A delivery robot's welded base needs a cross member at each end, 20 a year, to tie its frame together and back the bumpers. Take the middle of the frame, level with the top of its lower rails, as datum. The two rails are 25 mm wide, centred at x = ±55 mm. Corner posts, 25 mm square, start 25 mm above the rails at x = ±147.5 mm. Two rubber buffers with M6 studs point outward at x = ±110 mm, 12.5 mm up, and one may be pushed in with 1,000 N. Suspension pivots lie at x = ±100 mm, 23 mm below the datum, and a reamer and socket must reach them from the frame's end. The base is used outdoors.

The member has to bridge the rails from above, since anything lower would block the pivots. A 25 mm square tube fills the height up to the posts exactly, and 320 mm brings its ends flush with their outer faces.

I check the buffer load as if the post gave no help: 1,000 N × 55 mm from the rail's middle is 55 N m. With a 1.5 mm wall the section modulus is about 970 mm³, so the stress is 57 MPa. S235 carries that and welds without fuss. It rusts outdoors, so the frame is painted after welding.

A 1.5 mm wall is too thin to hold an M6 thread. The outward wall therefore gets two 9 mm holes for rivet nuts. Sawing and drilling are the only work before welding.

The model, in FreeCAD:

```python
"""End tube. Lies on the lower rails, so that reamer and socket reach the lower pivots beneath it.

Drawn about its own middle, with the wall that faces outward on the frame on top (+z).
"""

import FreeCAD as App
import Part
from FreeCAD import Vector

RIVET_NUT_HOLE = 9
TUBE = 25
TUBE_WALL = 1.5
TUBE_R = 3
FRAME_X = 160
BUFFER_X = 110


def rounded_bar(size, radius, length):
    """A square bar along x, centred on the origin, with its long edges rounded."""
    bar = Part.makeBox(length, size, size, Vector(-length / 2, -size / 2, -size / 2))
    long_edges = [e for e in bar.Edges if e.Length > size + 1]
    return bar.makeFillet(radius, long_edges)


length = 2 * FRAME_X
wall = TUBE_WALL
holes = (-BUFFER_X, BUFFER_X)
d = RIVET_NUT_HOLE

tube = rounded_bar(TUBE, TUBE_R, length)
tube = tube.cut(rounded_bar(TUBE - 2 * wall, TUBE_R - wall, length))
for x in holes:
    tube = tube.cut(Part.makeCylinder(d / 2, TUBE / 2, Vector(x, 0, 0)))

result = tube
Part.show(result)
```
